Each joint of a robot finger needs a shaft that carries a gearmotor's torque into the next link, without play in either direction.

The motor's hub is 15 mm wide with a through hexagon of 6.01 mm across flats. The link straddles it with two sides, each 2 mm thick, whose hexagon holes measure 5.98 mm. Both sides have to be held against the hub, and nothing may stand out more than 1 mm beyond them, because the neighbouring finger is close. The peak torque is 1.5 Nm and reverses with every grip.

The shaft goes in from one side, through all three holes, once the link is in place. Hands handle wet cups and fruit. Eight per hand makes 4,800 a year.

Play is the enemy here, so the hexagon is ground to 6.02 mm: 0.01 mm of press in the hub and 0.04 mm in the link's sides. Stainless 303 stands the wet and turns and taps freely. Each pin is sawn from round bar, turned, tapped and then ground.

The corners are turned to 6.8 mm, just under the full hexagon, so they don't bite into the corners of the holes. Both ends taper to 5.5 mm to lead the pin in.

At 18.7 mm it ends 0.15 mm short of each outer face. A thin-headed M2.5 screw in each end therefore bears on the link's side and clamps it to the hub, not on the pin. The threads are 4.8 mm deep and leave solid metal between them. At 1.5 Nm the flats press on the link's two sides with 1,500 / (6 × 1.6 × 0.8 × 2.8) = 70 MPa on average, which aluminium or steel sides both bear.

The model, in CadQuery:

```python
"""Finger pin. Passes a gearmotor's torque to the next link: its ground flats are pressed into the hub and into the link's broached holes. A screw in each end clamps the link's sides against the hub."""

import math
import cadquery as cq

PITCH = {2: 0.4, 2.5: 0.45, 3: 0.5, 4: 0.7, 5: 0.8, 6: 1, 8: 1.25, 10: 0.75, 12: 1, 16: 1.5}  # from M10 on, fine threads
DRILL_POINT = 140
FINGER_W = 15
HEX, PIN_FACE, PIN_SHORT, PIN_SCREW = 6, 5.5, 0.15, (2.5, 4, 8, 0.6)  # a joint's pin; its screws' thread, length, head and height
HEX_PIN = HEX + 0.02
PIN_CORNERS = 6.8
CHEEK_T = 2


def drill_point(d):
    return d / 2 / math.tan(math.radians(DRILL_POINT / 2))


def tapped(m, depth):
    """A blind thread down from z = 0, drilled two pitches deeper."""
    core, deep = m - PITCH[m], depth + 2 * PITCH[m]
    return (
        cq.Workplane("XZ")
        .polyline([
            (0, 0),
            (m / 2, 0),
            (m / 2, -depth),
            (core / 2, -depth),
            (core / 2, -deep),
            (0, -deep - drill_point(core)),
        ])
        .close()
        .revolve(360, (0, 0, 0), (0, 1, 0))
    )


width = FINGER_W

end, lead = width / 2 + CHEEK_T - PIN_SHORT, (PIN_CORNERS - PIN_FACE) / 2
flats = cq.Workplane("XY").polygon(6, HEX_PIN / math.cos(math.pi / 6)).extrude(end, both=True)
thread = tapped(PIN_SCREW[0], PIN_SCREW[1] + 0.8).translate((0, 0, end))

pin = (
    cq.Workplane("XY")
    .circle(PIN_CORNERS / 2)
    .extrude(end, both=True)
    .faces("<Z or >Z")
    .edges()
    .chamfer(lead)
    .intersect(flats)
    .cut(thread)
    .cut(thread.rotate((0, 0, 0), (1, 0, 0), 180))
)

result = pin
```
